A finger presses this red piece to release the drone's battery, which slides out backward. Quantity: 200,000 a year. Datum: the case's split plane and the centre of the guide hole.

- Guide hole in the lid: 8.5 x 2.9 mm at 14.9 up, widening downward by 0.55° a side. Its front wall reaches down to 4 up, its rear wall to 8 up. The lid's outside is about 13 up.
- Lid roof ahead of it: underside 1.8 up, with a window 6.4 mm wide, from 4.65 to 8.5 forward.
- Airframe: a wall whose front face is 4.7 forward and whose lower edge is 3.1 up. The catch must hook ahead of it, and be pushed down by it as the pack slides in.
- Spring: 3.2 mm outside, 2.5 mm inside, top at -1.0; 2.5 N at rest.
- A stop in the case at -2.6 ends the stroke.

The contacts push the pack out with 4 N; a hard knock makes it 8 N.

Pressing down has to lower a hook that sits further forward, so the piece is an L: a column under the finger and an arm with a barb at its end. It is one ABS moulding, lacquered red to show where to press.

The column is 8.2 x 2.6 mm at the top and widens downward with the guide. At its middle it stands about 2 mm above the sloping lid; the stroke is 1.6 mm.

The barb rises to 4.1 mm and so overlaps the wall by 1.0 mm; the stroke leaves 0.6 mm to spare. Its front slopes at 23°, so pushing the pack in lowers it.

The arm is 6 mm wide and 2.8 mm thick. The 8 N acts about 3.2 mm above its middle, which gives around 4 MPa. The arm's top meets the lid's underside and stops the catch from springing out. A short tapered peg below centres the spring.

CAD program (CadQuery, mm):

```python
"""Battery catch. The case's split plane is z = 19, the guide hole's centre x = 0, y = 27.3; forward is -y."""

import math
import cadquery as cq

DRAFT = 1  # degrees; the column takes 0.55 of it
LEAN = math.tan(math.radians(DRAFT))
CASE_Z = (11.8, 21.9)
LID_T = 1.1
CATCH_Y = 27.3
CATCH_PAD = (8.2, 2.6)
CATCH_TOP = 33.9
CATCH_ARM, CATCH_W = 18, 6
BARB = [(19, 21.8), (22, 23.1), (22.5, 23.1)]  # its lead-in and its top


def post(d, root, tip, draft=DRAFT):
    """A round post on the z axis, d across at its tip and wider toward its root above."""
    wide = d / 2 + (root - tip) * math.tan(math.radians(draft))
    return cq.Workplane(obj=cq.Solid.makeCone(d / 2, wide, root - tip, cq.Vector(0, 0, tip)))


def catch_column(bottom, top):
    w, t = CATCH_PAD
    sections = []
    for z in (bottom, top):
        spread = 2 * (CATCH_TOP - z) * 0.55 * LEAN
        section = cq.Sketch().rect(w + spread, t + spread).vertices().fillet(0.9 + spread / 2)
        sections.append(section.moved(cq.Location((0, CATCH_Y, z))))
    return cq.Workplane("XY").placeSketch(*sections).loft(ruled=True)


under_lid = CASE_Z[1] - LID_T
column = catch_column(CATCH_ARM, CATCH_TOP).faces(">Z").edges().fillet(0.45)
arm = (
    cq.Workplane("YZ")
    .polyline([
        (CATCH_Y, CATCH_ARM),
        (CATCH_Y, under_lid),
        (BARB[-1][0], under_lid),
        *BARB[::-1],
        (BARB[0][0], CATCH_ARM),
    ])
    .close()
    .extrude(CATCH_W / 2, both=True)
)
spring_post = post(2.2, CATCH_ARM + 0.5, CATCH_ARM - 1.5, 5).translate((0, CATCH_Y, 0))  # centres the spring

result = column.union(arm).union(spring_post)
```
